- Design the side plate of a sprung castor arm. One plate stands on each side of the arm's floor, 104 mm apart; with two arms per truck, 1,200 a year.
- Datum: the pivot axis, 30 mm ahead of a vertical beam face. Each plate holds a bush, 23 mm outside and 15 mm long.
- The arm's floor is 12 mm thick. Its underside is 41 mm above the axis, and it reaches from 5 to 168 mm ahead of it.
- The castor's plate is 100 mm wide, lies midway under the floor and ends 78 mm ahead of the axis. Its wheel touches the ground 80 to 160 mm ahead, and up to 40 mm to either side of the arm's middle as it swivels, with up to 4.9 kN for both plates.
- At rest, the arm must stop on a leg's end face, 22 mm behind the axis and from 21 mm below it downward. The leg lies behind the inner plate only.
- After 2.5° upward it must stop firmly on the beam.
- A lug stands 1 mm beside the plate. Its 8 mm weld on the beam reaches up to about 68 mm above the axis.

Both stops can be edges of the plate, which saves separate stop screws. The tail is a vertical edge 22 mm behind the axis, and on the inner plate it rests on the leg. The heel, 80 to 100 mm above the axis, is cut at 2.5°, so it lies flat on the beam at the top of the swing. Between them the edge stands back, and at full swing still has about 9 mm to the beam beside the lug's weld.

The plates share the load equally only while the wheel trails straight. The worst is near 45° of swivel, with the wheel 148.3 mm ahead and 28.3 mm off the middle: the nearer plate takes 4,900 × (59.5 + 28.3) / 119 = 3,615 N, and its heel 3,615 × 148.3 / 90 = 6.0 kN. The front strip is weakest about 67 mm ahead of the axis, where it is 38.3 mm high and 15 mm thick: 3,615 × 81.3 / 3,670 = 80 MPa, without counting the floor, against 355 MPa at yield.

The strip laps the floor by 6 mm below and at least 12 mm above, for the welds. The lower weld must end no further than 75 mm ahead of the axis, as the castor's plate leaves only 2 mm to each side plate. S355 plate, laser cut, suits the flat shape. Its 15 mm matches the bush. The bores are reamed in line after the arm is welded.

The part in FreeCAD (millimetres):

```python
"""Castor cheek. About the pivot. Its heel lies flat on the base beam at the top of the swing, its tail on the leg's end at rest."""

import math
import FreeCAD as App
import Part
from FreeCAD import Vector

BEAM_T = 20
FILLET = 8
LEG_BUTT = -BEAM_T - 8
CHEEK_T = 15
BUSH_OD = 23
CASTOR_H = 135
CASTOR_SHIMS, CASTOR_SHIM_T = 4, 1  # as many as let the castors just touch a level floor; one comes out for each millimetre that the drive tyre wears
PIVOT_Y, PIVOT_Z = -50, 98  # low, so that a step lifts the arm
ARM_Z = CASTOR_H + CASTOR_SHIMS * CASTOR_SHIM_T
ARM_T = 12
ARM_NOSE = -168
ARM_HEEL, ARM_TAIL, ARM_BUMP = 100, -33, 2.5  # the arm rests on its lower stop; the wheel rises 3.5 to 7 mm, as it trails, and is then firm
CHEEK_RELIEF = (FILLET + 1, 70)  # up to this height over the pivot the cheek stands off the base beam, and clears the lug's weld
WELD_LAND = 6


def cos(a): return math.cos(math.radians(a))


def tan(a): return math.tan(math.radians(a))


def outline(corners):
    """A flat face through corners (x, y) or (x, y, radius)."""
    points = [Vector(c[0], c[1], 0) for c in corners]
    arcs, ends = [], []
    for i, c in enumerate(corners):
        p = points[i]
        if len(c) < 3 or not c[2]:
            arcs.append(None)
            ends.append((p, p))
            continue
        radius = c[2]
        u = (points[i - 1] - p).normalize()
        v = (points[(i + 1) % len(points)] - p).normalize()
        half = u.getAngle(v) / 2
        start = p + u * (radius / math.tan(half))
        end = p + v * (radius / math.tan(half))
        middle = p + (u + v).normalize() * (radius / math.sin(half) - radius)
        arcs.append(Part.Arc(start, middle, end).toShape())
        ends.append((start, end))
    edges = []
    for i, arc in enumerate(arcs):
        edges.append(Part.LineSegment(ends[i - 1][1], ends[i][0]).toShape())
        if arc:
            edges.append(arc)
    return Part.Face(Part.Wire(edges))


heel = lambda z: ((-BEAM_T - PIVOT_Y) / cos(ARM_BUMP) - z * tan(ARM_BUMP), z)
tail = lambda z: (LEG_BUTT - PIVOT_Y, z)
low, high = ARM_Z - PIVOT_Z - WELD_LAND, ARM_Z - PIVOT_Z + ARM_T + 12
off, top = CHEEK_RELIEF
plate = outline([tail(ARM_TAIL), tail(-15), (heel(top)[0] - off, top, 8), heel(ARM_HEEL - 20), heel(ARM_HEEL), (-15, ARM_HEEL, 10), (-45, high + 10, 30), (ARM_NOSE, high, 8), (ARM_NOSE, low), (-55, low, 25), (-22, -18, 20), (5, ARM_TAIL, 10)]).extrude(Vector(0, 0, CHEEK_T))
plate = plate.cut(Part.makeCylinder(BUSH_OD / 2, CHEEK_T))

result = plate
Part.show(result)
```
